In a servo motor with nine separately wound teeth, each coil has to be insulated from its tooth and from the coil next to it, which may belong to another phase. This piece does that on one side of a tooth.

1. Steel round the slot, measured from the motor's axis along the tooth: shoe at 15.7 mm, yoke at 20.8 mm. The shank's side lies 2.8 mm from the tooth's centre line.
2. The next tooth stands 40° on and has the same insulation, so the piece must stay on its own side of the plane midway.
3. The stack is 44.1 mm long. Plastic end pieces carry on the shank's side for 2 mm past each end.
4. The coil is wound after the piece is in place, and nearly fills the slot.
5. Supply 480 V; insulation class F, 155 °C; soaked in epoxy later.
6. 360,000 a year.

Every tenth of a millimetre here is taken from copper, so a moulded wall is too thick. I use 0.2 mm laminate, polyester film between two aramid papers, good for 155 °C. It is cut on a steel-rule die and creased into a channel.

The channel lines shoe, shank and yoke, and is open toward the next tooth while the coil is wound. Then it is folded shut. A lip of 1.7 mm turns up from the shoe's side, and a flap from the yoke's side closes over it, so no wire shows at the seam. As the next tooth's liner has a flap too, two layers part neighbouring coils. The folded flap stays 0.04 mm short of the middle plane, which leaves 0.08 mm between the two.

The length is 48.1 mm: the stack and 2 mm of lap over each end piece. A liner that ended with the stack would leave the wire against the steel's edge.

CAD program (build123d, mm):

```python
"""Slot liner. As it is folded shut round the wound coil: two layers part each two phases."""

import math
from build123d import *

TEETH = 9
TOOTH_PITCH = 360 / TEETH
SHEET_T, SHEETS = 0.35, 126  # the die adds or drops sheets to hold each pack's height within 0.2
STACK = SHEET_T * SHEETS
TOOTH_W = 5.6
SHOE_Y = 15.7
YOKE_Y = 20.8
LINER_T, LINER_OVER, LINER_LAP = 0.2, 2, 1.7  # it laps both caps, and itself outside the coil
LINER_L, LINER_GAP, LINER_PLAY = STACK + 2 * LINER_OVER, 0.08, 0.02  # the gap is to the next tooth's liner


def tan(degrees):
    return math.tan(math.radians(degrees))


def beside_slot(y, off=0.0):
    """The point at y that lies off from the slot's middle plane, toward the tooth."""
    return Vector(y * tan(TOOTH_PITCH / 2) - off / math.cos(math.radians(TOOTH_PITCH / 2)), y)


def liner_line(depth):
    """The liner at that depth under its outer face: lip, shoe leg, back, yoke leg, and the flap that closes over the lip."""
    flap = LINER_GAP / 2 + depth
    lip, up = flap + LINER_T + LINER_PLAY, Vector(0, 1).rotate(Axis.Z, -TOOTH_PITCH / 2)
    shoe, yoke, back = SHOE_Y + depth, YOKE_Y - depth, TOOTH_W / 2 + depth
    start = beside_slot(SHOE_Y)
    square = up.rotate(Axis.Z, 90)
    return [start + up * LINER_LAP + square * lip, beside_slot(shoe, lip), Vector(back, shoe), Vector(back, yoke), beside_slot(yoke, flap), start + square * flap]


outer, inner = liner_line(0), liner_line(LINER_T)
with BuildPart() as liner:
    with BuildSketch():
        with BuildLine():
            FilletPolyline(*outer, radius=2 * LINER_T)
            FilletPolyline(*inner, radius=LINER_T)
            Line(outer[0], inner[0])
            Line(outer[-1], inner[-1])
        make_face()
    extrude(amount=LINER_L / 2, both=True)

result = liner.part
```
